On a harvesting robot's lift, one plate joins the moving slide to the arm, the sensors and the cable chain. With the slide's middle as datum, the slide offers M5 threads 32 mm to each side at −30 and +42 mm. The arm's bracket grips the plate between cheeks 78 mm apart, with M5 screws through each at +24 and +60 mm, 6 mm from the plate's back, and passes on 50 N m when the arm snags. On the front, a sensor post needs M5 threads at ±12 mm, +38 and +56 mm, and a lamp frame at ±15 mm, −22 mm. Behind, two 5 mm shoes, tapped M3 at ±7 mm, sit at ±67 mm; a chain bracket takes M4 screws in the left edge at −56 and −82 mm, 4 mm from the back. Twenty a year.

Everything meets on one flat plate, milled from 6061-T6 and anodised. It is 78 mm wide to fit the cheeks and 170 mm tall to reach from the chain bracket to the slide's top.

The thickness comes from the edges. An M5 thread in the middle of 12 mm keeps 3.5 mm of metal on each side. The threads are 13 mm deep, and at 50 N m each of the four screws carries 50 / 0.036 / 2 = 690 N.

The lowest 53 mm is only 8 mm thick, which puts the chain bracket's M4 threads in the middle of the edge. The screws to the slide sink 6 mm, so their heads stay below the front face. Those for the shoes sit in deep counterbores that leave a 3.5 mm floor, so a short M3 x 8 reaches the shoe. Two spare holes lie near the lower edge.

The model, in build123d:

```python
"""Table."""

from functools import cache
from build123d import *

MAST_HALF = 39
SLIDER_HALF = 75
SHOE_Z = 67
SHOE_SCREW_X = 7
TABLE_T = 12
TABLE_LOW = -95
TABLE_STEP = -42
TABLE_SCREWS = [(x, z) for x in (-32, 32) for z in (-30, 42)]
BRACKET_SCREW_Z = (24, 60)
POST_SCREWS = [(x, z) for x in (-12, 12) for z in (38, 56)]
SHOE_SCREWS, SHOE_SEAT, TABLE_SPARE_Z = [(x * SHOE_SCREW_X, z * SHOE_Z) for z in (-1, 1) for x in (-1, 1)], 3.5, -89
SIDE_FRAME_SCREWS = [(x, -22) for x in (-15, 15)]
CHAIN_ARM_Z = (-82, -56)
PITCH = {1.6: 0.35, 2.5: 0.45, 3: 0.5, 4: 0.7, 5: 0.8, 6: 1, 8: 1.25, 10: 1.5, 12: 1.75, 16: 2}
CLEAR = {1.6: 1.8, 2.5: 2.9, 3: 3.4, 4: 4.5, 5: 5.5, 6: 6.6, 8: 9, 10: 11}
CAP_HEAD = {1.6: (3, 1.5), 2.5: (4.5, 2), 3: (5.5, 2.5), 4: (7, 3), 5: (8.5, 4), 6: (10, 5), 8: (13, 6)}  # head, key
X = Vector(1, 0, 0)
Z = Vector(0, 0, 1)
CUT = Mode.SUBTRACT
BOTH = (-1, 1)
ON_BASE = (Align.CENTER, Align.CENTER, Align.MIN)


def aim(point, up, along=None):
    """A place at point whose z points up, and whose x points along."""
    return Location(Plane(origin=point, z_dir=up, x_dir=along))


def at_height(points, z):
    return [(x, y, z) for x, y in points]


def slab(x0, x1, y0, y1, z0, z1, mode=Mode.ADD, radius=0):
    """A box between limits, its upright edges rounded by radius."""
    extrude(outline([(x0, y0), (x1, y0), (x1, y1), (x0, y1)], Plane.XY.offset(min(z0, z1)), radius), abs(z1 - z0), dir=Z, mode=mode)


def outline(points, plane=Plane.XY, radius=0):
    with BuildSketch(plane) as sketch:
        with BuildLine():
            Polyline(*points, close=True)
        make_face()
        if radius:
            fillet(sketch.vertices(), radius)
    return sketch.sketch


def bore(d, depth, points, way=-Z, mode=CUT):
    with Locations(*[aim(p, way) for p in points]):
        Cylinder(d / 2, depth, align=ON_BASE, mode=mode)


def tapped(m, depth, points, way=-Z):
    """A blind thread, its core drilled three pitches deeper."""
    bore(m, depth, points, way)
    bore(round(m - PITCH[m] + 0.01, 1), depth + 3 * PITCH[m], points, way)


def counterbored(m, depth, sink, points, way=-Z, head=None):
    bore(CLEAR[m], depth, points, way)
    bore(head or CAP_HEAD[m][0] + 1, sink, points, way)


@cache
def make_table():
    with BuildPart() as table:  # its back lies on z = 0, y up the mast
        slab(-MAST_HALF, MAST_HALF, TABLE_LOW, SLIDER_HALF, 0, TABLE_T)
        slab(-MAST_HALF, MAST_HALF, TABLE_LOW, TABLE_STEP, 8, TABLE_T, CUT)
        counterbored(5, TABLE_T, 6, at_height(TABLE_SCREWS, TABLE_T))
        bore(5, TABLE_T, at_height(POST_SCREWS + SIDE_FRAME_SCREWS, TABLE_T))
        counterbored(3, TABLE_T, TABLE_T - SHOE_SEAT, at_height(SHOE_SCREWS, TABLE_T))
        bore(CLEAR[3], TABLE_T, [(s * SHOE_SCREW_X, TABLE_SPARE_Z, TABLE_T) for s in BOTH])  # spare holes
        for s in BOTH:
            tapped(5, 13, [(s * MAST_HALF, z, TABLE_T / 2) for z in BRACKET_SCREW_Z], -X * s)
        tapped(4, 9, [(-MAST_HALF, z, 4) for z in CHAIN_ARM_Z], X)
    return table.part


result = make_table()
```
